A 12 rpm gear motor recharges the closing spring of a circuit breaker through one pair of gears, and the small gear on the motor's shaft is wanted, 600 a year. It drives an 80-tooth wheel of module 2, 12.7 mm wide, whose axis is 108 mm away and whose near face is 1.8 mm from the mounting plate; the wheel must make a full turn within 20 s and needs up to 76 N m. The motor's shaft is 13.95 mm in diameter with a flat 5.5 mm from its axis along its last 26 mm, and it ends 27.5 mm from the plate, inside a dry cabinet.

Module 2 and a 108 mm centre distance leave 108 - 80 = 28 teeth. The wheel then turns at 12 x 28/80 = 4.2 rpm, or once in 14.3 s, inside the 20 s allowed.

The tooth force is 76/0.08 = 950 N. Over a 12.7 mm face that bends the teeth with 950/(12.7 x 2 x 0.35), about 107 MPa. I cut them in tempered 42CrMo4, since each pinion tooth works almost three times as often as one on the wheel. They are thinned for 0.15 mm of backlash in the pair.

The toothed part is 13 mm wide. A 28 mm hub carries on to 26 mm, level with the shaft's end, and the hob runs out freely over it because the tooth roots lie at 51 mm.

The bore is broached with a flat to match the shaft, so the flat carries the torque. An M6 screw through the hub presses on it and only stops the gear from sliding.

The part in CadQuery (millimetres):

```python
"""Pinion. Its toothed end lies on z = 0, 1.5 mm from the mounting plate, and z runs away from the plate."""

import math
import cadquery as cq


def polar(radius, angle):
    return (radius * math.cos(math.radians(angle)), radius * math.sin(math.radians(angle)))


RUN = 0.05
MODULE = 2
PINION_TEETH = 28
BACKLASH = 0.15
PINION_W = 13
PINION_HUB = 28
PINION_L = 26
MOTOR_SHAFT = 14
MOTOR_FLAT = 5.5


def flatted(diameter, flat):
    """A circle with a flat at x = flat."""
    y = math.sqrt((diameter / 2) ** 2 - flat**2)
    return cq.Workplane("XY").moveTo(flat, -y).threePointArc((-diameter / 2, 0), (flat, y)).close()


def gear_outline(teeth):
    """Involute teeth of 20 degrees, the first on +x."""
    pitch = MODULE * teeth / 2
    base, tip, root = pitch * math.cos(math.radians(20)), pitch + MODULE, pitch - 1.25 * MODULE
    start = max(base, root)

    def involute(r):
        return math.tan(math.acos(base / r)) - math.acos(base / r)

    def half(r):
        return math.degrees((math.pi * MODULE - BACKLASH) / (4 * pitch) + involute(pitch) - involute(r))

    step = 360 / teeth
    outline = cq.Workplane("XY").moveTo(*polar(root, -half(start)))
    for a in [k * step for k in range(teeth)]:
        if start > root:
            outline = outline.lineTo(*polar(start, a - half(start)))
        outline = (
            outline.threePointArc(polar(pitch, a - half(pitch)), polar(tip, a - half(tip)))
            .threePointArc(polar(tip, a), polar(tip, a + half(tip)))
            .threePointArc(polar(pitch, a + half(pitch)), polar(start, a + half(start)))
        )
        if start > root:
            outline = outline.lineTo(*polar(root, a + half(start)))
        outline = outline.threePointArc(polar(root, a + step / 2), polar(root, a + step - half(start)))
    return outline.close()


hub = cq.Workplane("XY").circle(PINION_HUB / 2).extrude(PINION_L)
bore = flatted(MOTOR_SHAFT, MOTOR_FLAT + RUN).extrude(PINION_L)
screw = cq.Workplane("YZ").center(0, (PINION_W + PINION_L) / 2).circle(6 / 2).extrude(PINION_HUB)  # M6

result = gear_outline(PINION_TEETH).extrude(PINION_W).union(hub).cut(bore).cut(screw)
```
